- Gives a brew kettle a threaded port for a thermometer, 10,000 times a year.
- Datum: the wall's outer face on the port's axis, which is horizontal. The wall is 1 mm thick and flat over 35 mm, with a 21.5 mm hole.
- It is fixed permanently and must be leak-tight. A strainer slides down the inside of the wall, so nothing may stand into the pot.
- Takes a 1/2 NPT male thread, either a thermometer's or a closing plug's. Sealed with tape, it enters 11.8 mm: hand tight plus two turns by spanner.
- A probe up to 12 mm thick passes through into the brew.
- Loads: the taper's wedging and the spanner's torque; the liquid presses with only 4 kPa.
- Boiling water, wort, coffee and cleaners.

The port has to hold a pipe thread that a 1 mm wall can't, so the thread goes into a socket outside. It is 304, turned from thick tube and TIG welded to the pot.

A 21.3 mm spigot, 1 mm long, centres it in the hole and ends flush with the inside. The weld runs round there, and the strainer passes. Behind the spigot a 25 mm shoulder sits on the flat.

The body is 19 mm long and the socket 17 mm deep, so a thread that enters 11.8 mm has 5 mm to spare. The drawing shows the tapered thread as a plain bore at its 21.3 mm major diameter. A 16 mm hole lets the probe through, and the mouth is countersunk to 21.8 mm.

The thin spot is the 1.85 mm wall outside the thread. It must be tested against an over-tightened plug.

CAD program (FreeCAD, mm):

```python
"""Coupling. The thermometer's 1/2 NPT socket, flush with the inside of the wall. y = 0 is the wall's outer face."""

import FreeCAD as App
import Part
from FreeCAD import Vector

WALL = 1
NPT = 21.3
NPT_BORED, NPT_SINK = 17, 21.8  # a socket's depth with its relief groove, and its countersink
COUPLING_D = 25
COUPLING_L = 19
COUPLING_BORE = 16


def npt_socket():
    """(radius, distance from the mouth) along a socket; its tapered thread is drawn plain, at the pipe's diameter, like the relief behind it."""
    return [(NPT_SINK / 2, 0), (NPT / 2, (NPT_SINK - NPT) / 2), (NPT / 2, NPT_BORED)]


profile = [
    *[(r, depth - COUPLING_L) for r, depth in npt_socket()],
    (COUPLING_BORE / 2, NPT_BORED - COUPLING_L),
    (COUPLING_BORE / 2, WALL),
    (NPT / 2, WALL),
    (NPT / 2, 0),
    (COUPLING_D / 2, 0),
    (COUPLING_D / 2, -COUPLING_L),
]

wire = Part.makePolygon([Vector(x, y, 0) for x, y in profile + profile[:1]])
result = Part.Face(wire).revolve(Vector(0, 0, 0), Vector(0, 1, 0), 360)
Part.show(result)
```
